Just above the gripper, a robot's shaft steps from 40 to 25 mm and runs in a small ball bearing. The space between step and bearing has to be filled by something that turns with the shaft.

- Shaft 25 mm; the step faces down, 18 mm above the bearing's upper face.
- Bearing 25 x 47 x 12: inner ring 32 across. Its stationary outer ring and housing lie flush with its upper face and must not be touched.
- Axial force is light, as the bearing floats in its housing.
- Turns at up to 600°/s; nothing stands within 70 mm of the axis.
- Must come off downward with hand tools.
- Bare and in reach of hands, over the customer's parts: no rust, no flaking coat.
- 300 a year.

Because it sits bare above customers' parts, the collar is 303 stainless, which turns well and needs only passivating. It comes off the bar as a plain ring, 18 high to fill the gap and 44 across.

The lower end has a nose 31 across and 1 mm high. This touches only the bearing's 32 mm inner ring and holds the rest clear of the still outer ring and its housing. A 0.5 mm chamfer at the top of the bore keeps the edge out of the corner at the shaft's step.

Two M8 set screws, 120° apart at half height, fix it. The wall is 9.5 thick, so screws 8 long sink 1.5 mm below the surface and nothing sticks out as it turns. Four blind 6 mm holes between them take a pin spanner. All six cross holes are drilled in a jig.

CAD program (CadQuery, mm):

```python
"""Shaft collar."""

import cadquery as cq

LEAD_IN = 0.5
TOOL_D = 25
SHAFT_STEP_Z = 466
TIE_Z = 428
TIE_T = 20
COLLAR_D = 44
COLLAR_H = SHAFT_STEP_Z - TIE_Z - TIE_T


def radial(d, r, z, angle, depth):
    hole = cq.Workplane("YZ", origin=(r, 0, z)).circle(d / 2).extrude(-depth)
    return hole.rotate((0, 0, 0), (0, 0, 1), angle)


COLLAR_NOSE, COLLAR_SCREW_Z, COLLAR_SET_ANGLES, COLLAR_PIN_ANGLES = 31, 9, (230, 350), (170, 50, 110, 290)

r, c = TOOL_D / 2, LEAD_IN
collar = (
    cq.Workplane("XZ")
    .polyline([
        (r, 0),
        (COLLAR_NOSE / 2, 0),
        (COLLAR_NOSE / 2, 1),
        (COLLAR_D / 2, 1),
        (COLLAR_D / 2, COLLAR_H - 1),
        (COLLAR_D / 2 - 1, COLLAR_H),
        (r + c, COLLAR_H),
        (r, COLLAR_H - c),
    ])
    .close()
    .revolve(360, (0, 0, 0), (0, 1, 0))
)

# set screw
for a in COLLAR_SET_ANGLES:
    collar = collar.cut(radial(8, COLLAR_D / 2, COLLAR_SCREW_Z, a, 11))

# spanner hole
for a in COLLAR_PIN_ANGLES:
    collar = collar.cut(radial(6, COLLAR_D / 2, COLLAR_SCREW_Z, a, 5))

result = collar
```
